- Parts the coolant tank (left) from the oil tank (right) in a band saw's welded steel base. No liquid may pass.
- Heights count from the tank floor, distances from the rear wall. The front wall stands at 688 mm, and the deck above has its underside at 372.
- Left: coolant 275 deep, under a chip pit whose floor is at 288. The pit overflows at 300. Right: the oil tank's lid, at 156.
- Lines cross above both tanks: two M50 conduit fittings at 49 and 119, height 333; a seal for a 60 hole at 214, height 330; a hose seal for an 18 hole at 293, height 335.
- A column pad, 22 thick, ends against the left face from 174 to 486, at heights of 272 to 294. Frame weight and cutting pull load it here with up to 22 kN (6.5 x 537/230 + 2.5 x 651/230).
- 300 a year.

The plate has to keep two liquids apart, let lines across and hold up one side of the column pad. A single piece of S235, 688 x 372 mm, does all three. It runs from floor to deck, so the deck's edge also rests on it. S235 welds readily to the rest of the base, and laser cutting makes outline and holes in one go without a tool.

All four openings lie above the pit's floor: two of 50.5 for the conduit fittings, one of 60 and one of 18 for the seals. The lowest edge, that of the 60 hole, is at 330 - 30 = 300, level with the pit's overflow. While the pit overflows, its water stands slightly above that edge, so the seal there has to hold a few millimetres of head as well as splashes. Above that hole 12 mm of plate remain.

The plate is 6 mm thick. Below the pad it has no holes, and the pad's share compresses it by only 12 N/mm² (22,000 / (312 x 6)).

The model, in build123d:

```python
"""Bulkhead. Parts the coolant tank from the oil tank; lines pass above both, in sealed glands.

Coordinates are the whole machine's: the tank floor is at z = 66, the rear wall's inner face at y = -384, and the coolant lies toward -x.
"""

from build123d import *

X, Y, Z = Vector(1, 0, 0), Vector(0, 1, 0), Vector(0, 0, 1)
CUT = Mode.SUBTRACT


def grid(xs, ys, zs):
    """Every point that the given values of x, y and z make."""
    xs, ys, zs = (v if isinstance(v, (list, tuple, range)) else [v] for v in (xs, ys, zs))
    return [Vector(x, y, z) for x in xs for y in ys for z in zs]


def at(point, way=Z, across=None):
    """The place of a piece whose z points along way and whose x points across."""
    return Plane(point, across or (Y if abs(way.X) > 0.9 else X), way).location


REAR = -390
FRONT = 310
WALL = 6
FOOT = 60
FLOOR = FOOT + WALL
INNER_Y = (REAR + WALL, FRONT - WALL)
DECK = 450
DECK_T = 12
TANK_X = (-244, 560)
BULKHEAD_X = TANK_X[0] - WALL
PIT_GLANDS = grid(BULKHEAD_X, (-335, -265), 399)
PIT_HOSE_HOLE = Vector(BULKHEAD_X, -170, 396)
PIT_HOLE_D = 60
LIFT_DRAIN_HOLE, LIFT_DRAIN_HOLE_D = Vector(BULKHEAD_X, -91, 401), 18  # for the hose seal


def block(x, y, z, mode=Mode.ADD):
    with Locations((min(x), min(y), min(z))):
        Box(*(abs(b - a) for a, b in (x, y, z)), align=Align.MIN, mode=mode)


def rods(d, starts, way, length, mode=Mode.ADD):
    with Locations(*[at(p, way) for p in starts]):
        Cylinder(d / 2, length, align=(Align.CENTER, Align.CENTER, Align.MIN), mode=mode)


def holes(d, starts, way, depth):
    rods(d, starts, way, depth, CUT)


def hole(d, start, way, depth):
    rods(d, [start], way, depth, CUT)


with BuildPart() as p:
    block((BULKHEAD_X, TANK_X[0]), INNER_Y, (FLOOR, DECK - DECK_T))
    holes(50.5, PIT_GLANDS, X, WALL)
    hole(PIT_HOLE_D, PIT_HOSE_HOLE, X, WALL)
    hole(LIFT_DRAIN_HOLE_D, LIFT_DRAIN_HOLE, X, WALL)

result = p.part
```
